Behind a window, a cup travels sideways in front of a sheet wall that hides the machinery. That wall is your part, 200 a year. The chamber is wiped down daily and must dry, so leave at least 0.04 m² open through the wall.

Take x from the kiosk's middle, z from the floor, and y = 0 at the front of two cross rails on which it lies. The rails are 30 high, centred at z = 315 and 948, with pilot holes for 4.2 tapping screws at x = -160, 60 and 280. The deck above has its underside at z = 963. A neighbouring wall ends at x = -200.5, and the cabinet's side frame starts at x = 508.5.

The cup carriage passes 38 in front of the rails, as far as x = 450. The window shows x = -103 to 368 and z = 385 to 917.

The wall carries nothing, so it is drawn in 1 mm DC01, laser-cut, bent once and powder coated; its free end needs more, as shown below. It is 662 high, from z = 300 to 962, which leaves 1 under the deck.

For drying there are 84 slots, 70 x 8, in four columns of three groups. At 546 mm² each they open 0.046 m². They run from z = 384.5 to 915.5, so the pattern fills the window's height, and they keep clear of the screw rows above and below.

Six 4.5 holes take the screws. The last ones are at x = 280, so the sheet beyond is limp. An upright bend at x = 317 turns the right-hand end forward by 12 degrees. It stiffens the sheet from rail to rail, but not the free end, which bends about upright lines too: if its whole height shares a wiping hand's 20 N, the edge gives about 4, and a push at a corner moves it several times as far. Before the wall is made, keep the bend but go to 2 mm sheet: it is eight times as stiff, so the same shared push moves the edge only 0.5, and the front comes just 1 nearer the carriage. As drawn, at x = 450 its front stands 29 ahead of the rails, still almost 9 behind the carriage. The end at x = 505 stops short of the side frame, and the left edge leaves a 1 mm joint to the next wall.

The part in build123d (millimetres):

```python
"""Slotted wall. The origin is at the bend, on the rails' front and level with the wall's lower edge: x = 317, z = 300 in the kiosk."""

import math
from build123d import *

RIGHT = (1, 0, 0)
FRONT = (0, -1, 0)
CUT = Mode.SUBTRACT
CLEAR = {3: 3.4, 4: 4.5, 5: 5.5, 6: 6.6, 8: 9}  # clearance holes


def grid(xs, ys):
    return [(x, y) for x in xs for y in ys]


def row(pitch, count, middle=0):
    return [middle + (k - (count - 1) / 2) * pitch for k in range(count)]


TUBE = 30
PLATE_T = 2
WALL_Z = 300
DECK_Z = 965
DECK_UNDER = DECK_Z - PLATE_T
SLOT_L, SLOT_W, SLOT_PITCH, SLOT_COLUMN, SLOT_GROUP = 70, 8, 20.5, 118, 200
WALL_T = 1
WALL_SPLIT = -200
WALL_END = 505
WALL_KNEE, WALL_SPLAY, WALL_SLOTS = 317, 12, (75, 650)  # where the wall turns forward; middle of its slots
WALL_SCREW_XS, WALL_RAIL_ZS = (-490, -256, -160, 60, 280), (WALL_Z + TUBE / 2, DECK_UNDER - TUBE / 2)


def facing(x, z, y=0):
    """An upright sketch plane that takes sizes of the front, for a piece whose origin lies at x, z."""
    return Plane((-x, y, -z), RIGHT, FRONT)


def turns(corners, closed):
    """For each corner: its point, the ways in and out, and the angle turned to the left."""
    points = [Vector(*c[:2]) for c in corners]
    for k, p in enumerate(points):
        come, go = (p - points[k - 1]), (points[(k + 1) % len(points)] - p)
        come, go = go if k == 0 and not closed else come, come if k == len(points) - 1 and not closed else go
        come, go = come.normalized(), go.normalized()
        yield p, come, go, math.atan2(come.cross(go).Z, come.dot(go))


def inset(corners, by, closed=True):
    """The same line of corners, moved to its left."""
    moved = []
    for c, (p, come, go, angle) in zip(corners, turns(corners, closed)):
        q = p + Vector(0, 0, 1).cross((come + go).normalized()) * (by / math.cos(angle / 2))
        moved.append((q.X, q.Y, max(c[2] - math.copysign(by, angle), 0) if len(c) > 2 and c[2] else 0))
    return moved


def outline(corners):
    """A face from corners (x, y) or (x, y, radius)."""
    pieces = []
    for c, (p, come, go, angle) in zip(corners, turns(corners, True)):
        reach = (c[2] if len(c) > 2 else 0) * math.tan(abs(angle) / 2)
        pieces.append((p - come * reach, p + go * reach, come))
    edges = []
    for (start, end, come), following in zip(pieces, pieces[1:] + pieces[:1]):
        if (end - start).length > 1e-6:
            edges.append(Edge.make_tangent_arc(start, come, end))
        if (following[0] - end).length > 1e-6:
            edges.append(Edge.make_line(end, following[0]))
    return Face(Wire(edges))


def strip(corners, t):
    """The section of a bent sheet. The metal lies left of the corners; a bend without a radius has t inside."""
    line = [(*c[:2], 0 if abs(angle) < 1e-9 else c[2] if len(c) > 2 else 2 * t if angle > 0 else t) for c, (_, _, _, angle) in zip(corners, turns(corners, False))]
    return outline(line + inset(line, t, False)[::-1])


def circles(d, points, mode=CUT):
    with Locations(*points):
        Circle(d / 2, mode=mode)


with BuildPart() as wall:
    with BuildSketch(Plane((-WALL_KNEE, 0, 0))):
        add(strip([(WALL_END, -(WALL_END - WALL_KNEE) * math.tan(math.radians(WALL_SPLAY))), (WALL_KNEE, 0), (WALL_SPLIT + 0.5, 0)], WALL_T))
    extrude(amount=DECK_UNDER - 1 - WALL_Z)
    with BuildSketch(facing(WALL_KNEE, WALL_Z)):
        with Locations(*grid(row(SLOT_COLUMN, 4, WALL_SLOTS[0]), [z for g in row(SLOT_GROUP, 3, WALL_SLOTS[1]) for z in row(SLOT_PITCH, 7, g)])):
            SlotOverall(SLOT_L, SLOT_W)
        circles(CLEAR[4], grid(WALL_SCREW_XS[2:], WALL_RAIL_ZS), Mode.ADD)
    extrude(amount=WALL_T, mode=CUT)

result = wall.part
```
